- Job: carry the travelling arm of a pipetting robot. Datum: the beam's lower front edge at its left end; x right, y back, z up.
- Two columns stand under it at x = 102 and 822, each with M8 threads at y = 20 and 60.
- On it: a ball rail 15 mm wide and 1460 mm long, axis at y = 24, seat at z = 106, M4 every 60 mm. Parallel to it, a rack 10 x 10 x 1370 mm with its back at y = 76 and its top at z = 130, tapped M3 in the back.
- The arm's saddle passes at z = 134.
- At its right limit, x = 1392, the arm brings 81 N and a twist of 27 N m. The tips, 544 mm in front of the rail, may sink 0.2 mm from that twist.
- End plates take M5 screws at (y, z) = (8, 55), (72, 30) and (72, 76). Each holds one end of a glass guard in front, which twists the beam by a steady 22 N m, the same way as the arm.
- A cable trough on the back takes four M4 screws at z = 46, x = 92, 532, 972 and 1412. An M4 screw beside the rail, at x = 121 and y = 58, is the target of the arm's home sensor.
- 25 beams a year.

Twist decides the section, since the arm hangs 570 mm past the last column. The beam is 80 x 130 mm outside, and its lower 106 mm form a closed box with a torsion constant of about 3.3 million mm⁴. The twist is 27,000 x 570 / (26,000 x 3.3 million) = 0.18 mrad, or 0.10 mm at the tips. The guard on the right end plate adds a steady 22,000 x 570 / (26,000 x 3.3 million) = 0.15 mrad, or 0.08 mm. Together that is 0.18 mm, still within 0.2 mm.

I extrude it in 6063-T6, 1464 mm long, with floor and front 6 mm thick, back 4 mm, and 8 mm under the rail for its M4 threads. Rail and rack lie in a trough whose lips end 4 mm below the saddle.

An extrusion isn't straight enough for gear mesh. Both seats therefore carry 2 mm of stock and are milled in one set-up, with a rib for the rail to lie against. A usual profile may bow by 1 mm per metre, 1.5 mm over this beam, so with 0.5 mm of stock the cutter would miss the low stretches by up to 1 mm. With 2 mm it still takes 0.5 mm there. The program gives the die's section with this stock, and the beam as milled.

The column screws sit on the box's floor, and 14 mm holes above let them in. Three ports in the section are tapped M5 for the end plates. Five shallow grooves run along the front.

The part in CadQuery (millimetres):

```python
"""Beam. Its origin is the brief's datum, but here x runs back, y up and z to the right."""

import math
import cadquery as cq

P = 40
RUNNER_XS = (-785, -65)
BEAM_X = -155
BEAM_Y = 740
BEAM_L = 1464
BEAM_W = 80
BEAM_H = 130
BEAM_FLOOR, BEAM_FRONT, BEAM_BACK, BEAM_DECK, RAIL_SEAT = 6, 6, 4, 8, 106
BEAM_PORTS = ((8, 55), (72, 30), (72, 76))  # screw ports in its section
BEAM_GROOVES = (22, 44, 66, 88, 110)
X_RAIL_Y, X_RAIL_L = 24, 1460
ARM_X = -645
X_RANGE = (-170, 1150)
MODULE = 1
TEETH = 18
RACK = 10
X_RACK_LEAD = 62
PITCH_R = MODULE * TEETH / 2
X_MOTOR_Y = BEAM_Y + BEAM_W - BEAM_BACK - RACK + MODULE - PITCH_R
TAP_DRILL = {2.5: 2.05, 3: 2.5, 4: 3.3, 5: 4.2, 6: 5, 8: 6.8, 12: 10.2}
CLEARANCE = {2.5: 2.9, 3: 3.4, 4: 4.5, 5: 5.5, 6: 6.6, 8: 9}


def both(size):
    return (-size / 2, size / 2)


def spread(first, last, count):
    return [first + (last - first) * k / (count - 1) for k in range(count)]


GUIDE_W = 15
GUIDE_PITCH = 60
GUIDE_COUNT = (X_RAIL_L - 12) // GUIDE_PITCH + 1
BEAM_START = BEAM_X - BEAM_L / 2
X_RACK_X = ARM_X - X_RACK_LEAD * math.pi * MODULE
X_SENSOR_U = 50
TROUGH_Z = 2
TROUGH_SCREW_Z = 34
RAIL_RIB = (5, 2.5)

BEAM_BOLTS = [(BEAM_W / 2 + y, x - BEAM_START) for x in RUNNER_XS for y in both(P)]
RACK_SCREWS = [(BEAM_H - RACK / 2, X_RACK_X + s - BEAM_START) for s in spread(25, 1345, 7)]
X_TARGET = (X_MOTOR_Y - BEAM_Y, ARM_X + X_RANGE[0] - 1 + X_SENSOR_U - BEAM_START)  # for the screw that the arm's home sensor finds at its left limit
RAIL_SCREWS = [(X_RAIL_Y, BEAM_L / 2 + (k - (GUIDE_COUNT - 1) / 2) * GUIDE_PITCH) for k in range(GUIDE_COUNT)]
TROUGH_HOLES = [(TROUGH_Z + TROUGH_SCREW_Z + 10, BEAM_L / 2 + x) for x in spread(-640, 680, 4)]


def make_beam():
    """A closed box, with a trough on top for the rail and a ledge for the rack."""
    back, edge = BEAM_W - BEAM_BACK, X_RAIL_Y - GUIDE_W / 2
    trough = [
        (BEAM_FRONT, RAIL_SEAT),
        (back, RAIL_SEAT),
        (back, BEAM_H - RACK - 3),
        (back - 8, BEAM_H - RACK - 3),
        (back - 8, BEAM_H - RACK),
        (back, BEAM_H - RACK),
        (back, BEAM_H),
        (BEAM_FRONT, BEAM_H),
    ]
    cavity = [
        (BEAM_FRONT, BEAM_FLOOR),
        (back, BEAM_FLOOR),
        (back, RAIL_SEAT - BEAM_DECK),
        (BEAM_FRONT, RAIL_SEAT - BEAM_DECK),
    ]
    beam = (
        cq.Workplane("XY")
        .rect(BEAM_W, BEAM_H, centered=False)
        .extrude(BEAM_L)
        .cut(cq.Workplane("XY").polyline(trough).close().extrude(BEAM_L))
        .cut(cq.Workplane("XY").polyline(cavity).close().extrude(BEAM_L))
        .union(cq.Workplane("XY").pushPoints(BEAM_PORTS).rect(9, 10).extrude(BEAM_L))
        .cut(cq.Workplane("XY").pushPoints(BEAM_PORTS).circle(TAP_DRILL[5] / 2).extrude(BEAM_L))
        .cut(cq.Workplane("XY").pushPoints([(0, z) for z in BEAM_GROOVES]).rect(5, 6).extrude(BEAM_L))
        .union(
            cq.Workplane("XY", origin=(edge - RAIL_RIB[0], RAIL_SEAT, 0))
            .rect(*RAIL_RIB, centered=False)
            .extrude(BEAM_L)
        )
    )

    # bolts through the floor, and access to them through the deck
    floor = cq.Workplane("XZ", origin=(0, BEAM_FLOOR, 0))
    rib_top = cq.Workplane("XZ", origin=(0, RAIL_SEAT + RAIL_RIB[1], 0))
    beam = beam.cut(floor.pushPoints(BEAM_BOLTS).circle(CLEARANCE[8] / 2).extrude(BEAM_FLOOR))
    beam = beam.cut(rib_top.pushPoints(BEAM_BOLTS).circle(14 / 2).extrude(BEAM_DECK + RAIL_RIB[1]))

    # M4 threads in the deck
    seat = cq.Workplane("XZ", origin=(0, RAIL_SEAT, 0))
    beam = beam.cut(seat.pushPoints([X_TARGET, *RAIL_SCREWS]).circle(4 / 2).extrude(BEAM_DECK))

    # rack screws and M4 threads in the back wall
    wall = cq.Workplane("YZ", origin=(back, 0, 0))
    beam = beam.cut(wall.pushPoints(RACK_SCREWS).circle(CLEARANCE[3] / 2).extrude(BEAM_BACK))
    beam = beam.cut(wall.pushPoints(TROUGH_HOLES).circle(4 / 2).extrude(BEAM_BACK))

    # M5 threads in both ends of the screw ports
    for z, depth in ((0, 13), (BEAM_L, -13)):
        end = cq.Workplane("XY", origin=(0, 0, z))
        beam = beam.cut(end.pushPoints(BEAM_PORTS).circle(5 / 2).extrude(depth))
    return beam


result = make_beam()
```
